Needed: a removable belly for a walking robot, five a year, carrying its electronics. Coordinates are from the body's centre.

It closes a hexagonal hatch, 166 mm across flats with 20 mm corner radii, from below. Six M3 threads in the deck lie 99 mm out, at 0°, 60° and so on, in line with the hatch's corners.

Four boards stand on it, each with M3 holes 4 mm in from its edges:
- 68 × 66 mm at (38, 4)
- 48 × 58 mm at (−21, 0)
- 64 × 44 mm at (−20, −52)
- 36 × 44 mm at (−64, 0)

A battery box, 81.2 × 40.2 mm, goes in through it from below at (7, 59.5). Its two M3 screws are 96 mm apart along x. Box and battery weigh about 0.2 kg, and 0.3 kg of samples act at the centre. Dust should stay out.

The load is about half a kilogram and the part is flat, so a laser-cut sheet of 5052 aluminium does the job. I take 1.2 mm to save weight under the body.

The hexagon is 182 mm across flats and overlaps the hatch by at least 8 mm all round, which keeps most dust out. Its corners point the same way as the hatch's, so the six screws sit in the corners, with 3.6 mm of metal between each hole and the edges.

Threads in 1.2 mm sheet would strip. The sixteen board fixings are therefore clinch standoffs and the two for the battery box are clinch nuts, all in 4.2 mm holes that are drilled to size after cutting. The window for the box is 81.6 × 40.6 mm, which gives 0.2 mm of play on each side.

CAD program (build123d, mm):

```python
"""Tray. Closes the hatch from below and carries the boards; the battery box goes in through its window. Its underside is at z = 0, 18.2 mm below the body's centre, and the boards stand on its upper face."""

from build123d import *

M3_CLEAR = 3.4
CORNER_R = 5
TRAY_AF = 182
TRAY_T = 1.2
TRAY_SCREW_R = 99
STANDOFF_D = 4.2
BOARD_EDGE = 4
BOARDS = {  # centre and size
    "Servo board": ((38, 4), (68, 66)),
    "Controller board": ((-21, 0), (48, 58)),
    "Wheel board": ((-20, -52), (64, 44)),
    "Regulator board": ((-64, 0), (36, 44)),
}
BATTERY_AT = (7, 59.5)
BOX_ROOM = (78, 37)
BOX_WALL = 1.6
BOX_PLAY = 0.4
BOX_SCREWS = 96
BOX_L, BOX_W = (size + 2 * BOX_WALL for size in BOX_ROOM)
BOX_NUTS = [(BATTERY_AT[0] + s * BOX_SCREWS / 2, BATTERY_AT[1]) for s in (1, -1)]
SIDES = range(0, 360, 60)


def board_holes(name):
    w, h = BOARDS[name][1]
    return [(i * (w / 2 - BOARD_EDGE), j * (h / 2 - BOARD_EDGE)) for i in (-1, 1) for j in (-1, 1)]


TRAY_SCREWS = [tuple((Rot(0, 0, a) * Pos(TRAY_SCREW_R, 0)).position)[:2] for a in SIDES]
STANDOFFS = [(cx + x, cy + y) for name, ((cx, cy), _) in BOARDS.items() for x, y in board_holes(name)]

with BuildPart() as tray:
    with BuildSketch() as plan:
        RegularPolygon(TRAY_AF / 2, 6, major_radius=False)
        fillet(plan.vertices(), CORNER_R)
        with Locations(*TRAY_SCREWS):
            Circle(M3_CLEAR / 2, mode=Mode.SUBTRACT)
        with Locations(*STANDOFFS, *BOX_NUTS):
            Circle(STANDOFF_D / 2, mode=Mode.SUBTRACT)
        with Locations(BATTERY_AT):
            RectangleRounded(BOX_L + BOX_PLAY, BOX_W + BOX_PLAY, BOX_WALL + 1, mode=Mode.SUBTRACT)
    extrude(amount=TRAY_T)

result = tray.part
```
